One side of a slab clamp stands still, and this is its jaw. Zero is the underside of the plate it hangs from; measure down, and sideways from the middle. Three M6 screws come through that plate at 0 and ±40, 6 behind the gripping face.

On the gripping side sit a cylinder, with four M8 threads on a 46.5 square centred 34 down, and two stiffeners 64 high on lines ±65, each with M5 threads at 26 and 52 down. A rubber pad 132 wide is glued on from 72 to 234. Below, at 264, a steel lip that carries the lowest slab is held by three M5 screws at 0 and ±50, 6 behind the gripping face.

The clamp pulls with 1,050 N, at worst all at the pad's lower edge. Dusty work, 300 a year.

Loaded at the pad's lower edge, the jaw is pushed away from the stiffeners, which hold it only by their screws, the lower ones 52 down. The worst section lies just below those, through the cylinder's lower holes at 57: 1,050 N × (234 − 57) mm = 186 N m. A plate 140 wide and 12 thick, less two holes of 9, has a modulus of 2,930 mm³, so the stress is 63 MPa, which 6061-T6 carries easily.

A flat plate is then enough, 140 x 264, cut by laser. The width backs the whole pad and reaches the stiffeners at ±65.

The holes are drilled in a jig: 9 mm for the cylinder, 5.5 for the stiffeners. Those at ±65 leave little more than 2 mm to the plate's edge, a thin spot I accept because the screws pull along their axis there.

Top and bottom edges are tapped 15 deep, M6 above and M5 below. In a 12 mm plate an M6 leaves 3 mm at each side, so no angle brackets are needed for the plate above or the lip below.

The model, in build123d:

```python
"""Fixed jaw. z points up, and the brief's zero, the underside of the plate above, lies at z = -128.
The gripping face lies at x = -191 and looks along +x; y runs sideways from the middle."""

import math
from typing import NamedTuple
from build123d import *

FLOOR = Location()
DRILL_POINT, TWIST_POINT = 140, 118  # on the machines, and in a jig
PITCH = {3: 0.5, 4: 0.7, 5: 0.8, 6: 1, 8: 1.25, 10: 1.5, 12: 1.75, 16: 2, 20: 1.5}  # M20 is a cable gland's
TAP_DRILL = {3: 2.5, 4: 3.3, 5: 4.2, 6: 5, 8: 6.8, 10: 8.5, 12: 10.2, 16: 14, 20: 18.5}
CLEARANCE = {3: 3.4, 4: 4.5, 5: 5.5, 6: 6.6, 8: 9, 10: 11, 12: 13.5, 16: 17.5}
COUNTERBORE = {4: 8, 5: 10, 6: 11, 8: 14, 10: 18, 12: 19}
WAYS = {"+X": (1, 0, 0), "-X": (-1, 0, 0), "+Y": (0, 1, 0), "-Y": (0, -1, 0), "+Z": (0, 0, 1), "-Z": (0, 0, -1)}
CENTRE = (0, 0)


def point(side, level, spot=CENTRE):
    """A point from its level along an axis and its two other coordinates, in x, y, z order."""
    xyz = list(spot)
    xyz.insert("XYZ".index(side[-1]), level)
    return xyz


def on(side, level, spot=CENTRE, turn=0):
    """The place at that point whose z looks along side."""
    across = WAYS["+Y" if side[1] == "X" else "+X"]
    return Plane(point(side, level, spot), x_dir=across, z_dir=WAYS[side]).location * Rot(0, 0, turn)


def grid(us, vs):
    return [(u, v) for u in us for v in vs]


def both(v, about=0):
    return about - v, about + v


def rectangle(us, vs, r=0):
    return [(us[0], vs[0], r), (us[1], vs[0], r), (us[1], vs[1], r), (us[0], vs[1], r)]


def outline(corners, axis="Z", level=0):
    """A sketch across the axis through corners (u, v) or (u, v, radius)."""
    spots = [Vector(*point(axis, level, c[:2])) for c in corners]
    ends, edges = [], []
    for k, (corner, here) in enumerate(zip(corners, spots)):
        radius = corner[2] if len(corner) > 2 else 0
        back, ahead = ((spots[(k + n) % len(spots)] - here).normalized() for n in (-1, 1))
        half = math.radians(back.get_angle(ahead)) / 2
        run = radius / math.tan(half) if radius else 0
        ends.append((here + back * run, here + ahead * run))
        if radius:
            crown = here + (back + ahead).normalized() * (radius / math.sin(half) - radius)
            edges.append(Edge.make_three_point_arc(ends[-1][0], crown, ends[-1][1]))
    edges += [Edge.make_line(a[1], b[0]) for a, b in zip(ends, ends[1:] + ends[:1]) if (a[1] - b[0]).length > 1e-6]
    return Face(Wire.combine(edges)[0])


def prism(sketch, axis, start, end, draft=0, mode=Mode.ADD):
    """Extrudes corners, or a sketch that lies at start, to end; it narrows by the draft."""
    face = outline(sketch, axis, start) if isinstance(sketch, list) else sketch.faces()[0]
    way = Vector(WAYS[("+" if end > start else "-") + axis])
    extrude(face if face.normal_at().dot(way) > 0 else -face, abs(end - start), taper=draft, mode=mode)


def revolved(corners, axis="Z", spot=CENTRE, mode=Mode.ADD):
    """Revolves corners (r, level) about the axis through spot."""
    place = on("+" + axis, 0, spot)
    revolve(outline(corners, "Y").moved(place), Axis(place.position, WAYS["+" + axis]), mode=mode)


def disc(d, axis, start, end, spot=CENTRE, bore=0, mode=Mode.ADD):
    revolved(rectangle((bore / 2, d / 2), (start, end)), axis, spot, mode)


class Cut(NamedTuple):
    """A machined feature, made from the side that it is open to."""

    kind: str
    side: str
    level: float  # the mouth of a hole, or the floor of a face
    spots: list
    d: float
    depth: float  # below a hole's mouth, or of the metal over a face
    inner: float = 0  # the cored hole in a bore or face
    spigot: float = 0  # the diameter that a face leaves standing
    sunk: float = 0  # depth of a counterbore
    lead: float = 0  # chamfer at a bore's mouth
    through: bool = False
    rim: list = None

    def below(self, depth):
        return self.level - depth * sum(WAYS[self.side])


def cleared(side, level, m, depth, spots, sunk=0):
    """Clearance holes for screws."""
    return Cut("clear", side, level, spots, m, depth, sunk=sunk, through=True)


def tapped(side, level, m, depth, spots, through=False):
    return Cut("tap", side, level, spots, m, depth, through=through)


PORT_PITCH = {10: 1, 14: 1.5}
PORT_DEPTH = 12


def pilot_hole(cut):
    """Diameter and full depth of the drill that goes before a tap or reamer."""
    if cut.kind == "port":
        return cut.d - PORT_PITCH[cut.d], cut.depth
    if cut.kind == "tap":
        return TAP_DRILL[cut.d], cut.depth + (0 if cut.through else 3 * PITCH[cut.d])
    return cut.d - 0.2, cut.depth + (0 if cut.through else 1.5)


def cavity(cut):
    """The section (r, z) of what a round feature takes away; z = 0 is its level."""
    r, depth = cut.d / 2, cut.depth
    if cut.kind == "face":
        return rectangle((cut.spigot / 2, r), (0, depth))
    if cut.kind == "bore" and cut.lead:
        return [(0, 0), (r + cut.lead, 0), (r, -cut.lead), (r, -depth), (0, -depth)]
    if cut.kind == "clear":
        r = CLEARANCE[cut.d] / 2
        head = [(COUNTERBORE[cut.d] / 2, 0), (COUNTERBORE[cut.d] / 2, -cut.sunk)] if cut.sunk else []
        return [(0, 0), *head, (r, -cut.sunk), (r, -depth), (0, -depth)]
    if cut.kind == "port" or cut.kind in ("tap", "ream") and not cut.through:
        d, end = pilot_hole(cut)
        depth = PORT_DEPTH if cut.kind == "port" else depth
        tip = 0 if cut.through else d / 2 / math.tan(math.radians((TWIST_POINT if cut.kind == "port" else DRILL_POINT) / 2))
        return [(0, 0), (r, 0), (r, -depth), (d / 2, -depth), (d / 2, -end), (0, -end - tip)]
    return rectangle((0, r), (-depth, 0))


def machine(cuts, frame=FLOOR):
    """Takes the features out of the part, one after the other; holes may lie in a frame of their own."""
    for cut in cuts:
        if cut.rim:
            prism(cut.rim, cut.side[1], cut.level, cut.below(-cut.depth), mode=Mode.SUBTRACT)
        else:
            tool = Solid.revolve(outline(cavity(cut), "Y"), 360, Axis.Z)
            with Locations(*[frame * on(cut.side, cut.level, spot) for spot in cut.spots]):
                add(tool, mode=Mode.SUBTRACT)


class Plate(NamedTuple):
    """A flat piece: its outline (corners, or a diameter) across an axis, the levels of its faces, cut holes and later features."""

    rim: object
    axis: str
    span: tuple
    holes: list = ()
    cuts: list = ()


BLOCK_HALF = (60, 72)
TOOL_X = -85  # the middle between the clamp's two jaws
CLAMP_POST_HIGH = 44
PLATE_TOP = -BLOCK_HALF[1] - CLAMP_POST_HIGH
PLATE_UNDER = PLATE_TOP - 12
JAW_GAP = 212
JAW_THICK = 12
JAW_HALF = 70
FIXED_FACE, MOVING_FACE = both(JAW_GAP / 2, TOOL_X)
FIXED_JAW_END = -392
ROD_Z = PLATE_UNDER - 34
GUSSET_Y = both(65)
GUSSET_SIDE_Z = (PLATE_UNDER - 26, PLATE_UNDER - 52)
JAW_TOP_SPOTS = grid([FIXED_FACE - JAW_THICK / 2], (-40, 0, 40))
CYLINDER_SPOTS = grid(both(23.25), both(23.25, ROD_Z))  # ISO 21287, bore 50
TOE_SPOTS = grid([FIXED_FACE - JAW_THICK / 2], (-50, 0, 50))
FIXED_JAW_CUTS = [
    cleared("-X", FIXED_FACE - JAW_THICK, 8, JAW_THICK, CYLINDER_SPOTS),
    cleared("-X", FIXED_FACE - JAW_THICK, 5, JAW_THICK, grid(GUSSET_Y, GUSSET_SIDE_Z)),
    tapped("+Z", PLATE_UNDER, 6, 15, JAW_TOP_SPOTS),
    tapped("-Z", FIXED_JAW_END, 5, 15, TOE_SPOTS),
]
FIXED_JAW = Plate(rectangle(both(JAW_HALF), (FIXED_JAW_END, PLATE_UNDER), 1), "X", (FIXED_FACE - JAW_THICK, FIXED_FACE), cuts=FIXED_JAW_CUTS)
plate = FIXED_JAW
machined = True

with BuildPart() as part:
    if isinstance(plate.rim, list):
        prism(plate.rim, plate.axis, *plate.span)
    else:
        disc(plate.rim, plate.axis, *plate.span)
    machine([*plate.holes, *(plate.cuts if machined else ())])

result = part.part
```
